Each corner of a 136 kg benchtop machine stands on a bought levelling foot with an M12 stud that reaches 25 mm above the underside of the base, and the base's floor is only 5 mm of steel plate, too thin to hold that thread. We need 1,200 threaded seats a year to go into 22.3 mm holes in this floor; a lock nut 18 mm across flats is tightened against each from below. If the bench is uneven, two feet may carry the machine and its 25 kg of load alone, 800 N each.

The floor gives 5 mm of thread where the stud can use far more, so the thread needs a longer body, welded into the plate. It is round all over: turned from mild steel S235 bar, drilled, tapped and parted off in one chucking.

- **Spigot:** 22 mm across and 5 mm long, so it centres in the hole and ends flush with the underside. A 0.5 mm chamfer leads it in.
- **Boss:** 30 mm across and 15 mm high. Its shoulder rests on the floor and leaves a ring to weld round.
- **Thread:** M12 over the full 20 mm. The stud shows 5 mm above it.
- **Load path:** the lock nut bears on the spigot's end, not on the plate, and the foot pushes the boss upward. So the weld carries the load. A 3 mm fillet has π × 30 × 2.1 = 198 mm² of throat, which gives 800 / 198 = 4 MPa.

The model, in OpenSCAD:

```openscad
// Foot boss; z = 0 is the floor's upper face, 5 mm above the underside of the base.

$fn = 96;

LEAD_IN = 0.5;
FLOOR_T = 5;
FOOT_STUD = 12;
BOSS_D = 30;
BOSS_H = 15;
SPIGOT_D = 22;
SPIGOT_H = FLOOR_T;

// Revolves a profile of (diameter, height) about the z axis.
module turned(profile) {
    rotate_extrude()
        polygon([for (p = profile) [p[0] / 2, p[1]]]);
}

module foot_boss() {
    turned([
        [FOOT_STUD, -SPIGOT_H],
        [SPIGOT_D - 2 * LEAD_IN, -SPIGOT_H],
        [SPIGOT_D, LEAD_IN - SPIGOT_H],
        [SPIGOT_D, 0],
        [BOSS_D, 0],
        [BOSS_D, BOSS_H],
        [FOOT_STUD, BOSS_H]
    ]);
}

foot_boss();
```
